A lunar rover lays a thin tape behind it. This boom leads the tape from the deck to a point behind the wheels, whichever way the rover turns.

Datum: the boom's seat on the deck, on the rover's centreline above the wheel axis; x runs rearward.

- The tape is 4 mm high and 0.3 mm thick and runs on edge, its centre 10.5 mm up. Least bend radius: 10 mm.
- It arrives from a housing that ends at x = 12. The deck ends at x = 33.
- Fixing: four M3 screws in 5 mm sleeves, at x = 17 and 27.5, y = ±7.5. The sleeves end 18.5 mm up, under 9 mm washers.
- The wheels reach back to x = 141.
- Two stay wires come from posts at x = 27, y = ±88, 8.5 mm up.
- A round splice, 14 mm across and 7.5 high, must seat in the outlet and not pass in.
- A 20 N knock at the tip. Two a year.

A long closed channel with an outlet that flares on all four sides can't be milled in one piece, and a mould makes no sense for two a year. Printing in nylon powder gives it directly.

The boom ends at x = 185, 44 mm behind the wheels, so tape leaving at an angle stays clear of them. The channel is 6 mm wide and 8 mm high. Over the last 36 mm it opens to 52 mm on a radius of about 40 mm, well above the tape's 10, and the lips above and below are rounded to 12 mm. The 14 mm splice wedges in that bell, because the channel behind it is too narrow.

The body is 24 mm wide and 18.5 mm high, level with the sleeves, so the washers hold it without crushing the nylon. A 20 N knock downward bends it by about 4 MPa at the screw holes. Sideways, the stays help: their eyes sit at x = 148, as far out as the straight part allows.

The model, in build123d:

```python
"""Guide arm."""

import math
from collections import namedtuple
from build123d import *

UP = (0, 0, 1)
DOWN = (0, 0, -1)
SIDES = (-1, 1)  # left, right
DECK_TOP = 201
FOIL = 0.5
TAPE_Z = 212
TENSION_Z = DECK_TOP
BLANKET_TOP = DECK_TOP + FOIL
TENSION_H = 16.5
LID_T = 2.5
ARM_X, ARM_END, ARM_W, MOUTH_W, MOUTH_L, ARM_CHANNEL, ARM_EYE_X = 12.2, 185, 24, 57, 36, (6, 8), 148
ARM_SCREWS = [(x, y) for x in (17, 27.5) for y in (-7.5, 7.5)]
ARM_SLEEVE = (3.2, 5, 19)
LIP_R = 12
LIP_RISE = 3
STAY_Z = 210
Drilled = namedtuple("Drilled", "at along d depth tap tap_depth countersink ream blind", defaults=(0, 0, 0, 0, False))


def plain(d, at, along, depth, blind=False):
    return Drilled(at, along, d, depth, blind=blind)


def drill(holes):
    """Cuts a table of holes into the part that is being built."""
    tools = []
    for hole in holes:
        mouth = hole.tap or hole.d
        side = [(hole.countersink / 2, 0), (mouth / 2, (hole.countersink - mouth) / 2)] if hole.countersink else [(mouth / 2, 0)]
        if hole.tap and hole.tap_depth < hole.depth:
            side += [(hole.tap / 2, hole.tap_depth), (hole.d / 2, hole.tap_depth), (hole.d / 2, hole.depth)]
        else:
            side += [(mouth / 2, hole.depth)]
        section = Face(Wire.make_polygon([(r, 0, z) for r, z in [(0, 0), *side, (0, hole.depth)]]))
        tools.append(Plane(hole.at, z_dir=hole.along).location * Solid.revolve(section, 360, Axis.Z))
    add(tools, mode=Mode.SUBTRACT)


LID_TOP = TENSION_Z + TENSION_H + LID_T
ARM_H, ARM_TAPE_Z, MOUTH_INSIDE = LID_TOP - BLANKET_TOP, TAPE_Z - BLANKET_TOP, MOUTH_W - 5


def flare(throat, mouth, start):
    """A bell mouth in plan, from a straight run that begins at start."""
    with BuildSketch() as plan:
        with BuildLine():
            run = Polyline((start, 0), (start, throat / 2), (ARM_END - MOUTH_L, throat / 2))
            bell = TangentArc(run @ 1, (ARM_END, mouth / 2), tangent=(1, 0))
            Line(bell @ 1, (ARM_END, 0))
            mirror(about=Plane.XZ)
        make_face()
    return plan.sketch


def tape_way():
    """The channel through the arm; its mouth flares to all four sides."""
    half, lip = ARM_CHANNEL[1] / 2, math.sqrt(LIP_RISE * (2 * LIP_R - LIP_RISE))
    with BuildPart() as way:
        extrude(flare(ARM_CHANNEL[0], MOUTH_INSIDE, ARM_X), ARM_H, both=True)
        with BuildSketch(Plane.XZ):
            with BuildLine():
                run = Polyline((ARM_X, 0), (ARM_X, half), (ARM_END - lip, half))
                bell = TangentArc(run @ 1, (ARM_END, half + LIP_RISE), tangent=(1, 0))
                Line(bell @ 1, (ARM_END, 0))
                mirror(about=Plane.XZ)
            make_face()
        extrude(amount=MOUTH_W, both=True, mode=Mode.INTERSECT)
    return way.part


way = tape_way()
with BuildPart() as arm:
    extrude(flare(ARM_W, MOUTH_W, ARM_X), ARM_H, dir=UP)
    with Locations((0, 0, ARM_TAPE_Z)):
        add(way, mode=Mode.SUBTRACT)
    with BuildSketch(Plane.XY.offset(STAY_Z - BLANKET_TOP - 2)):
        with Locations((ARM_EYE_X, 0)):
            SlotOverall(ARM_W + 12, 7, rotation=90)
            Rectangle(7, ARM_W - 2, mode=Mode.SUBTRACT)
        with Locations(*[(ARM_EYE_X, side * (ARM_W / 2 + 2.5)) for side in SIDES]):
            Circle(1.25, mode=Mode.SUBTRACT)
    extrude(amount=4, dir=UP)  # eyes for the stays
    drill([plain(ARM_SLEEVE[1] + 0.4, (x, y, ARM_H), DOWN, ARM_H) for x, y in ARM_SCREWS])

result = arm.part
```
